- Clamps the inner ring of a robot joint's output bearing to the output hub, and passes the joint's torque from the gear to that hub.
- Datum: the hub's end face, z = 0, with +z toward the gear.
- Bearing: inner ring of bore Ø60 mm, its end face at z = 3 when clamped. The hub's shoulder is faced to the measured ring, so that the free ring stands 0.03 mm higher. The outer ring begins at radius 37.5 and turns against it.
- Gear cup: boss Ø52 with its foot at z = 7. Eight M8 screws of class 12.9 on Ø40 go through it into the hub. The cup's thin diaphragm, with gauges, starts outside the boss at z = 8.6.
- The hub has a Ø26 pilot that must reach the cup.
- One gauge lead of Ø1.2 passes from the diaphragm to the hub at radius 27.5, midway between two screws.
- Torque: 510 N·m at a brake stop. 28 a year.

Torque crosses this ring by friction alone. At radius 20 mm, 510 N·m is 25.5 kN; with a friction of 0.15 the eight screws must clamp with 170 kN. Spread over the boss's 1,080 mm² of net area, that is about 157 MPa, a third of what 7075 bears.

It is a stepped disc, turned and parted from bar. A pilot, drawn at Ø59.99 and turned 0.01 mm under the bearing's measured bore, is 3 mm long, reaching the hub's face. Above it a flange of Ø70 presses on the bearing's inner ring and stays 2.5 mm clear of the outer one. The total is 7 mm, which puts the cup's boss at its height and leaves 1.6 mm under the gauges.

Pilot and bore are cut in one chucking, so they run true. The Ø26 bore lets the hub's pilot through to the cup. Eight Ø9 holes pass the screws, and a Ø2.5 hole just outside the boss passes the gauge lead.

The part in CadQuery (millimetres):

```python
"""Bearing retainer. The hub's end face, the brief's z = 0, is at z = 1 here; +z is toward the gear."""

import cadquery as cq

CLEAR = {3: 3.4, 4: 4.5, 5: 5.5, 6: 6.6, 8: 9.0}
FIT = 0.01  # off the diameter of the pilot, which is turned to the bearing's measured bore
LEAD = 0.5  # lead-in chamfer
MAIN_BORE_R = 30
MAIN_Z = (-9, 4)
SEAL_BORE_R = 35
RETAINER_Z = (1, 8)
GAUGE_HOLE_D = 2.5
GAUGE_HOLE = [(27.5, 0)]
CUP_PILOT_R = 13

BEARING_RETAINER = [
    (CUP_PILOT_R, RETAINER_Z[0]), (MAIN_BORE_R - FIT / 2, RETAINER_Z[0]), (MAIN_BORE_R - FIT / 2, MAIN_Z[1]), (SEAL_BORE_R, MAIN_Z[1]),
    (SEAL_BORE_R, RETAINER_Z[1]), (CUP_PILOT_R, RETAINER_Z[1])]

result = (
    cq.Workplane("XZ")
    .polyline(BEARING_RETAINER).close()
    .revolve(360, (0, 0), (0, 1))
    .faces("<Z").edges().chamfer(LEAD)
    .faces(">Z").edges().chamfer(0.3)
    .faces(">Z").workplane(origin=(0, 0, RETAINER_Z[1]))
    .polarArray(40 / 2, 22.5, 360, 8)
    .hole(CLEAR[8])
    .faces(">Z").workplane(origin=(0, 0, RETAINER_Z[1]))
    .pushPoints(GAUGE_HOLE)
    .hole(GAUGE_HOLE_D)
)
```
